- One half of the housing round a motor mount at the end of a drone's arm; the other half mirrors it.
- Datum: rotor axis at the arm's mid-height; x outward, y to this half's side, z up. The halves meet at y = 0.
- Fixings: an M4 thread in the mount's flank at x = -40, y = 37, z = 25; and the other half, at x = 4, z = -26.
- The mount lies within x = -130 to 37, y = ±37 and z = -30 to 36.
- A 50 mm arm tube enters from -x.
- The spinning motor can, 147 mm across, begins at z = 49.5. Air must reach it from below.
- The controller stands above z = 36, from x = -77 to -135, tapering from 100 to 68 mm wide.
- On rear arms a 12 mm hose leaves downward at x = 35, and four 10 mm posts at x = -32 and -50, y = ±16. The posts carry the atomizer's bracket, a plate and a closed cup with their top at z = -38.5. It reaches from x = -58 to 57 and is 48 mm wide, and 56 mm from x = -23 on.
- Spray, stones, hose washing. 1,600 a year.

A thin, curved shell in these numbers is a case for injection moulding, and glass-filled nylon takes knocks and the motor's warmth. It parts on the arm's middle plane. Its outer faces lean 0.9 degrees or more from there, so the shell draws off sideways, and the openings widen toward the parting so that they need no slides.

The wall is 2.2 mm. The top stays at z = 48, 1.5 mm under the can. A round mouth of 68 mm radius lets air up into the motor, and a vent in the floor takes it in. That vent runs from x = -58 to 44 and is 46 mm wide across both halves, so it also passes the hose and the posts on rear arms. There the atomizer's bracket lies 0.5 mm under the floor and covers the vent. A 3.5 mm step in the underside, from x = -88 to -32, keeps a slit 4 mm high open along 98 mm of the vent's edge. That is about 400 mm² of intake, against 4,700 mm² on front arms, so a rear motor's heat must be measured in a loaded hover before the mould is cut.

The M4 screw sits in a deep well that reaches in to the mount's flank. The second well ends near the parting in a hexagonal recess, which in either half takes the M3 screw's head or its nut.

The model, in CadQuery:

```python
"""Left pod cover."""

import math
import cadquery as cq

TUBE_D = 50
CLAMP_HALF = 37
CLAMP_BACK = 30
POD_TOP, POD_BOTTOM, POD_WALL, POD_ROUND, POD_BLEND, POD_MOUTH = 48, -38, 2.2, 4, 1, 68
POD_SCREW, POD_BOLT = (-40, 25), (4, -26)
POD_VENT = (-58, 44, 23)
POD_SIDES = {  # bearing of a side: its outline as (reach, height)
    0: [(73, -38), (88, -4), (88, 28), (75, 48)],
    50: [(58, -38), (78, -12), (88, 22), (77, 48)],
    90: [(40, -38), (70, -14), (83, 22), (75, 48)],
    111: [(62, -38), (83, -16), (92, 22), (86, 48)],
    180: [(114, -38), (135, 0), (135, 48)]}
POD_RAMP, POD_STEP = [(-62, 48), (-135, 31)], (-88, -32, 3.5)  # the step in its underside: from, to, depth
ESC_X = (-77, -135)
ESC_HALF = (50, 34)
SHUT_OFF = 3.5  # degrees, by which the edges of moulded openings lean
CLEAR = {3: 3.4, 4: 4.5, 5: 5.5, 6: 6.6, 8: 9}
X, Y, Z = cq.Vector(1, 0, 0), cq.Vector(0, 1, 0), cq.Vector(0, 0, 1)


def sin(a): return math.sin(math.radians(a))


def cos(a): return math.cos(math.radians(a))


def tan(a): return math.tan(math.radians(a))


def toward(at, way, x=None):
    """A workplane whose z axis points that way."""
    return cq.Workplane(cq.Plane(at, x, way))


def beyond(at, way):
    """All that lies past a point in that direction."""
    return toward(at, way).box(5000, 5000, 3000, centered=(True, True, False))


def peg(at, way, d, length, draft):
    """A round boss or hole from a point; with draft it narrows as it goes."""
    return cq.Solid.makeCone(d / 2, d / 2 - length * tan(draft), length, cq.Vector(at), way)


def creases(body):
    """The edges at which two faces meet at an angle."""
    faces = [(face, face.Edges()) for face in body.faces().vals()]
    found = []
    for edge in body.edges().vals():
        middle = edge.positionAt(0.5)
        normals = [face.normalAt(middle) for face, rim in faces if any(edge.isSame(e) for e in rim)]
        if len(normals) > 1 and math.degrees(normals[0].getAngle(normals[1])) > 3:
            found.append(edge)
    return found


def faceted(facets, inside, radius, wall=0):
    """A convex body with rounded edges, or the room within its wall. A facet is two points and a direction that lie in it."""
    body = cq.Workplane().box(2000, 2000, 2000)
    for a, b, along in facets:
        normal = (cq.Vector(b) - cq.Vector(a)).cross(cq.Vector(along)).normalized()
        normal = normal if normal.dot(cq.Vector(a) - cq.Vector(inside)) > 0 else normal * -1
        body = body.cut(beyond(cq.Vector(a) - normal * radius, normal))
    hollow = body.solids().val().shell([], radius - wall, kind="arc")
    outer = max(hollow.Shells(), key=lambda shell: shell.Area())
    return cq.Workplane(obj=cq.Solid.makeSolid(outer))


DRAFT = tan(1)


def pod_form(wall=0):
    """The half of a pod on +y; every face leans in from the parting at y = 0."""
    facets = [((0, -30, 0), (1, -30, 0), Z), ((0, 0, POD_TOP), (1, 0, POD_TOP), (0, 1, -DRAFT)), ((0, 0, POD_BOTTOM), (1, 0, POD_BOTTOM), (0, 1, DRAFT)),
              (*[(x, 0, z) for x, z in POD_RAMP], (0, 1, -DRAFT))]
    for bearing, line in POD_SIDES.items():
        turn = min(max(bearing, 1.5), 178.5)
        points = [(r * cos(turn), r * sin(turn), z) for r, z in line]
        facets += [(a, b, (-sin(turn), cos(turn), 0)) for a, b in zip(points, points[1:])]
    (x0, x1), z = POD_STEP[:2], POD_BOTTOM + POD_STEP[2]
    step = [((0, 0, z), (1, 0, z), (0, 1, DRAFT)), ((x0, 0, z), (x0 - 1, 0, z - 2), (-DRAFT, 1, 0)), ((x1, 0, z), (x1 + 1, 0, z - 2), (DRAFT, 1, 0))]
    body = faceted(facets, (0, 10, 0), POD_ROUND, wall)
    step = faceted(step, ((x0 + x1) / 2, 0, z - 10), 1, -wall)
    return body.cut(step).cut(beyond((0, -1 if wall else 0, 0), Y * -1))


POD_WELLS = [(POD_SCREW, CLAMP_HALF, 8.4, CLEAR[4]), (POD_BOLT, 0, 7.4, CLEAR[3])]  # place, y of the foot, well, hole
WELL_FLOOR, NUT_TRAP = 2.5, (5.7, 2.5)


def pod_skin():
    skin = pod_form()
    for ((x, z), foot, well, _), trap in zip(POD_WELLS, (0, NUT_TRAP[1])):
        skin = skin.cut(peg((x, foot + WELL_FLOOR + trap, z), Y, well, 60, -0.6))
    nut = toward((POD_BOLT[0], WELL_FLOOR, POD_BOLT[1]), Y, X).polygon(6, NUT_TRAP[0] / cos(30)).extrude(NUT_TRAP[1])
    return skin.cut(nut)


def esc_plan(margin=0):
    return [(ESC_X[0] + margin, -ESC_HALF[0] - margin), (ESC_X[0] + margin, ESC_HALF[0] + margin), (ESC_X[1] - margin, ESC_HALF[1] + margin), (ESC_X[1] - margin, -ESC_HALF[1] - margin)]


def pod_openings():
    """Under the motor, round the controller, for the tube, and the vent; each widens toward the parting."""
    (x0, x1, half), lean, (_, corner, back, _) = POD_VENT, tan(SHUT_OFF), esc_plan(1.5)
    sill, tip = CLAMP_BACK - 3.5, POD_MOUTH / cos(SHUT_OFF)
    controller = (
        cq.Workplane("XY").workplane(offset=sill - 1)
        .polyline([(corner[0] + corner[1] * lean, 0), corner, back, (back[0] - back[1] * lean, 0)]).close()
        .extrude(32)
        .cut(beyond((0, 0, sill), (0, lean, -1)))
    )
    u, v = POD_MOUTH * cos(SHUT_OFF), POD_MOUTH * sin(SHUT_OFF)
    motor = (
        cq.Workplane("XY").workplane(offset=POD_TOP - 8)
        .moveTo(tip, 0).lineTo(u, v).threePointArc((0, POD_MOUTH), (-u, v))
        .lineTo(-tip, 0).lineTo(-u, -v).threePointArc((0, -POD_MOUTH), (u, -v)).close()
        .extrude(20)
    )
    tube = toward((-100, 0, 0), X * -1).circle((TUBE_D + 1) / 2).extrude(50)
    vent = (  # air in, hose out
        cq.Workplane("XY").workplane(offset=POD_BOTTOM + 8)
        .polyline([(x0 - (half + 5) * lean, -5), (x1 + (half + 5) * lean, -5), (x1, half), (x0, half)]).close()
        .extrude(-16)
        .edges("|Z").fillet(4)
    )
    return controller.union(motor).union(tube).union(vent)


skin, inner, openings = pod_skin(), pod_form(POD_WALL), pod_openings()
tubes = cq.Workplane().newObject(
    [peg((x, foot, z), Y, well + 3.6, 60, -0.6) for (x, z), foot, well, _ in POD_WELLS])
room = inner.cut(tubes)
room = room.newObject(
    [edge for edge in creases(room) if edge.positionAt(0.5).y > 0 and edge.geomType() != "CIRCLE"]).fillet(POD_BLEND)
cover = skin.cut(room).cut(openings.cut(tubes))
for (x, z), foot, _, hole in POD_WELLS:
    cover = cover.cut(toward((x, foot + WELL_FLOOR + 0.5, z), Y * -1).circle(hole / 2).extrude(WELL_FLOOR + 1.5))

result = cover
```
